A quadcopter of up to 0.9 kg lands on four of these, one under each motor seat, where the arm's flat underside is about 27 mm wide. Four M3 button heads, 5.7 mm across and 1.65 mm high, stand out of that face at 90 degree steps, each 8 to 9.5 mm from the motor axis depending on the motor, or 11.3 mm where the motor has its screws in a 16 mm square, and the frame's lowest bolts hang 3.25 mm below the same face and must stay off the ground. We need 2,000 a year, for use on grass and hard floors.

Each pad carries only 0.9 × 9.81 / 4 = 2.2 N at rest, so soft foam will do, and it takes the knock of a landing. I use 6 mm self-adhesive sheet. That holds the lowest bolts 2.75 mm off the ground before the foam gives.

Screw heads under the foam would lift it off the arm, so four slots 6 mm wide go right through, each from 5 mm off the axis out through the end of its lobe. A 5.7 mm head has 0.15 mm of room on either side, and as much at the slot's inner end when it sits 8 mm from the axis. Round 7.5 mm holes, centred 8.75 mm from the axis, would do for the 8 to 9.5 mm range but not for a 16 mm square: its heads reach 11.3 + 2.85 = 14.15 mm from the axis and the holes would end at 12.5 mm, so 1.65 mm of each head would lie under foam.

The outline is four rounded lobes around those slots, 28 mm across, with notches between them. About 3.1 mm of foam stays on either side of each slot. With one thickness and no steps, a steel-rule die cuts the pad in one stroke.

CAD program (FreeCAD, mm):

```python
"""Landing pad."""

from math import sin, tan

import FreeCAD as App
import Part
from FreeCAD import Vector

PAD_T = 6
DIAGONALS = (45, 135, 225, 315)
PAD_LOBE = [(15.5, 7, 3.5), (7, 15.5, 3.5), (0, 8.7, 2)]
PAD_OUTLINE = [(c * x - s * y, s * x + c * y, r) for c, s in ((1, 0), (0, 1), (-1, 0), (0, -1)) for x, y, r in PAD_LOBE]
PAD_SLOT_W, PAD_SLOT_FROM, PAD_SLOT_TO = 6, 8, 18  # clears the heads of motor screws 16 and 19 apart, and of the 16 square; open at the lobe's end


def rounded(corners):
    """A face through corners (x, y, radius)."""
    arcs = []
    for before, corner, after in zip(corners[-1:] + corners[:-1], corners, corners[1:] + corners[:1]):
        p, r = Vector(corner[0], corner[1], 0), corner[2]
        u = (Vector(before[0], before[1], 0) - p).normalize()
        v = (Vector(after[0], after[1], 0) - p).normalize()
        half = u.getAngle(v) / 2
        setback = r / tan(half)
        middle = p + (u + v).normalize() * (r / sin(half) - r)
        arcs.append((p + u * setback, middle, p + v * setback))
    edges = []
    for arc, following in zip(arcs, arcs[1:] + arcs[:1]):
        edges.append(Part.Arc(*arc).toShape())
        edges.append(Part.LineSegment(arc[2], following[0]).toShape())
    return Part.Face(Part.Wire(edges))


def slot(start, end, width):
    """A slot's face along x, its end arcs centred at start and end."""
    r = width / 2
    return Part.Face(Part.Wire([
        Part.LineSegment(Vector(start, -r, 0), Vector(end, -r, 0)).toShape(),
        Part.Arc(Vector(end, -r, 0), Vector(end + r, 0, 0), Vector(end, r, 0)).toShape(),
        Part.LineSegment(Vector(end, r, 0), Vector(start, r, 0)).toShape(),
        Part.Arc(Vector(start, r, 0), Vector(start - r, 0, 0), Vector(start, -r, 0)).toShape(),
    ]))


pad = rounded(PAD_OUTLINE).extrude(Vector(0, 0, PAD_T))
pad_slot = slot(PAD_SLOT_FROM, PAD_SLOT_TO, PAD_SLOT_W).extrude(Vector(0, 0, PAD_T))
for angle in DIAGONALS:
    pad = pad.cut(pad_slot.rotated(Vector(0, 0, 0), Vector(0, 0, 1), angle))

result = pad
Part.show(result)
```
